- Hinge pin of a drive tray's hand lever, fitted once and never removed. Datum: z = 0 at the lever's mid-height; sizes along the pin's axis.
- Stack from the top: plastic cheek with a 5.4 opening, outer face z 7.0; steel leg z 5.5 to 4.9, hole 3.2; housing nose z 4.7 to −4.8, bore 3.2, which must turn freely; steel leg z −5.0 to −5.6, hole 2.2; plastic cheek down to z −7.0, hole 2.3, with a steel washer 5 × 0.3, hole 2.2, sunk flush in it.
- Load: 390 N across the pin, shared by the two steel legs.
- Nothing may stand above z 7.0, or more than 0.5 below z −7.0.
- The pin goes in from above and must not work loose in 500 cycles.
- Quantity: 500,000 a year.

A plain rivet would pull the two steel legs together and pinch the nose. This one has a shoulder: the 3.0 shank is 10.5 long, from the head's seat on the upper leg to the top of the lower one. The legs stay 9.9 apart round a 9.5 nose, and the lever turns freely.

Below the shoulder a 2.1 tail passes through lower leg, cheek and washer. Its end is hollow, 1.4 wide, so that it rolls over with little force. The rolled rim is 3.2 across and 0.35 high and bears on the washer, because the plastic would give way under so small a rim.

The hollow stops at z −6.4, below the steel leg, so the loaded section is solid: 195 N / 3.46 mm² is 56 MPa in shear.

It is cold headed from C10C, soft enough to roll, and nickel plated against rust. The head, 5.3 × 1.4, ends 0.1 below the cheek's face.

CAD program (FreeCAD, mm):

```python
"""Pivot pin. Its hollow tail is rolled over the washer, so that the cheek is only clamped."""

import FreeCAD as App
import Part
from FreeCAD import Vector

PLAY = 0.2
SNUG = 0.1
SHEET = 0.6
FRONT_H = 14
CHEEK_IN = 5.6
INSERT_Z = (-CHEEK_IN, CHEEK_IN - SNUG)
HEAD_D, HEAD_H = 5.3, 1.4
PIN_D, TAIL_D, HOLLOW_D, HOLLOW_L, ROLL_D, ROLL_H = 3, 2.1, 1.4, 0.6, 3.2, 0.35  # semi-tubular shoulder rivet
BORE_LEAD = 0.3


def pin_profile(tail):
    """Radius and height from the head's middle down: the head sits on the insert's upper leg, the shoulder on its lower one."""
    top, seat, shoulder, floor = INSERT_Z[1] + HEAD_H, INSERT_Z[1], INSERT_Z[0] + SHEET, HOLLOW_L - FRONT_H / 2
    return [(0, top), (HEAD_D / 2 - PLAY, top), (HEAD_D / 2, top - PLAY), (HEAD_D / 2, seat), (PIN_D / 2, seat), (PIN_D / 2, shoulder + BORE_LEAD),
            (PIN_D / 2 - SNUG, shoulder), (TAIL_D / 2, shoulder), *tail, (HOLLOW_D / 2, floor - PLAY), (0, floor)]


foot, crown = -FRONT_H / 2, -FRONT_H / 2 - ROLL_H
rolled = [(TAIL_D / 2, foot), (ROLL_D / 2, foot), (ROLL_D / 2 - PLAY, crown), (HOLLOW_D / 2 + PLAY, crown), (HOLLOW_D / 2, foot)]
points = [Vector(r, 0, z) for r, z in pin_profile(rolled)]
profile = Part.Face(Part.makePolygon(points + points[:1]))
pin = profile.revolve(Vector(0, 0, 0), Vector(0, 0, 1), 360)

result = pin
Part.show(result)
```
